Each leaf of a gel cassette has a window, and the sponge in it needs a backing that lets buffer and electric current through. That backing is your part. The cassette hangs upright in a protein transfer instrument.

Datum is the window's centre, with z outward from the cassette's closing plane. The leaf is a plate of 30% glass-filled PP from z = 0 to 4, with a window of 92 x 82 mm, or 96 x 86 mm in the second leaf. Its outer face has room for 102 x 94 mm round the datum. The sponge, 90 x 80 mm, must be stopped at z = 3.1. It pushes outward with up to 43 N, and the middle has to press the gel as well as the edges do.

An electrode stands at z = 7, and the cassette can shift 0.5 mm toward it. The two must never touch.

The part sits in salty buffer up to 65 °C, with up to 2 A passing through. A cassette has two leaves and an instrument two cassettes: 8,000 a year.

The backing must be stiff in the middle yet mostly open, and it mustn't conduct. I chose a moulded lattice of 30% glass-filled PP. The leaf is the same material and can be moulded onto its rim, so no screws or clips trap salt.

The sponge's push is 43 / (0.09 x 0.08) = 6 kPa. To carry it, the bars are 3 mm deep. Bars of the same width but 1 mm deep would bend 27 times as far. From z = 3.1 a flat lattice reaches 6.1, and 6.6 when the cassette shifts, which leaves 0.4 mm to the electrode.

But a flat lattice doesn't stay flat under the push. A bar 1.1 mm wide on average has I = 1.1 x 3³ / 12 = 2.5 mm⁴. The bars cross, so each carries about half the push on its 5 mm pitch, 0.015 N/mm. Over 91 mm, the mean span of the larger window, with firmly held ends and 4 GPa for the warm plastic, the middle bows 0.015 x 91⁴ / (384 x 4000 x 2.5) = 0.27 mm, and more if the rim gives. That would leave only about 0.1 mm to the electrode, less than such a moulding can warp, and the middle would press the gel less than the edges do. So the lattice has a crown: its middle stands 0.3 mm nearer the sponge, with the bars still 3 mm deep. The full push presses it about flat, and 0.4 mm is left to the electrode for warp and for a rim that gives. To touch, the middle would have to bow 0.7 mm, 2.6 times the sum above. Under a softer sponge part of the crown stays, and the middle presses somewhat harder than the edges. The crown is 80 mm across, 2 mm less than the smaller window is high, so the rim stays flat where the leaf is moulded onto it.

There are 18 x 16 square holes at 5 mm pitch. They measure 4 mm on the electrode's side and narrow to 3.8 mm at the sponge, as draft for the mould. At their narrow end they still open about 55% of the smaller window.

Outside it is 101 x 91 mm, so at least 2.5 mm of rim lies behind either leaf all round. The outer edge has a 1.8 mm chamfer.

CAD program (build123d, mm):

```python
"""Mesh. Its z = 0 is the rim's face toward the sponge, at z = 3.1 in the brief; the electrode's side is up."""

from math import copysign
from build123d import *

DRAFT = 1
STACK_ROOM = (92, 82)
MESH = (101, 91, 3)
MESH_PITCH = 5
MESH_HOLE = 4
MESH_CROWN = (80, 0.3)  # width and rise; it ends inside the smaller window
MESH_CROWN_R = (MESH_CROWN[0]**2 / 4 + MESH_CROWN[1]**2) / (2 * MESH_CROWN[1])
CUT = Mode.SUBTRACT
FLIP = Rot(X=180)


def outline(points, radius=0, grow=0):
    """A polygon with round corners, grown all round; a third number is that corner's own radius."""
    corners = [Vector(p[:2]) for p in points]
    ways = [(b - a).normalized() for a, b in zip(corners, corners[1:] + corners)]
    grow *= copysign(1, sum(a.cross(b).Z for a, b in zip(corners, corners[1:] + corners)))
    turns = list(zip(ways[-1:] + ways, ways))
    corners = [c + (a + b).cross(Vector(0, 0, grow)) / (1 + a.dot(b)) for c, (a, b) in zip(corners, turns)]
    with BuildSketch() as s:
        Polygon(*corners, align=None)
        for p, corner, (a, b) in zip(points, corners, turns):
            if r := (*p, radius)[2]:
                fillet(s.vertices().sort_by_distance(corner)[0], r + grow * copysign(1, a.cross(b).Z))
    return s.sketch


def rect(x0, x1, y0, y1, radius=0):
    return outline([(x0, y0), (x1, y0), (x1, y1), (x0, y1)], radius)


def pad(width, height, radius=0, at=(0, 0)):
    return rect(at[0] - width / 2, at[0] + width / 2, at[1] - height / 2, at[1] + height / 2, radius)


def prism(sketch, start, end, plane=Plane.XY, taper=0):
    with BuildPart() as p:
        with BuildSketch(plane.offset(start)):
            add(sketch)
        extrude(amount=end - start, taper=taper)
    return p.part


def mesh_plate():
    with BuildPart() as p:
        add(prism(pad(*MESH[:2], 2), 0, MESH[2], taper=DRAFT))
        chamfer(p.edges().group_by(Axis.Z)[-1], 1.8)
    return p.part


hole = Pos(Z=MESH[2]) * FLIP * prism(pad(MESH_HOLE, MESH_HOLE), 0, MESH[2] + 1, taper=2 * DRAFT)
# a shallow cap below z = 0, from a ball turned so that its poles and seam lie elsewhere
dome = prism(pad(100, 100), -1, 0) & Pos(Z=MESH_CROWN_R - MESH_CROWN[1]) * Rot(X=90) * Sphere(MESH_CROWN_R)
with BuildPart() as p:
    add(mesh_plate())
    add(dome)  # the crown toward the sponge
    add(Pos(Z=MESH[2]) * dome, mode=CUT)  # the electrode's side follows it, so the bars stay as deep
    with GridLocations(MESH_PITCH, MESH_PITCH, STACK_ROOM[0] // MESH_PITCH, STACK_ROOM[1] // MESH_PITCH):
        add(hole, mode=CUT, clean=False)

result = p.part
```
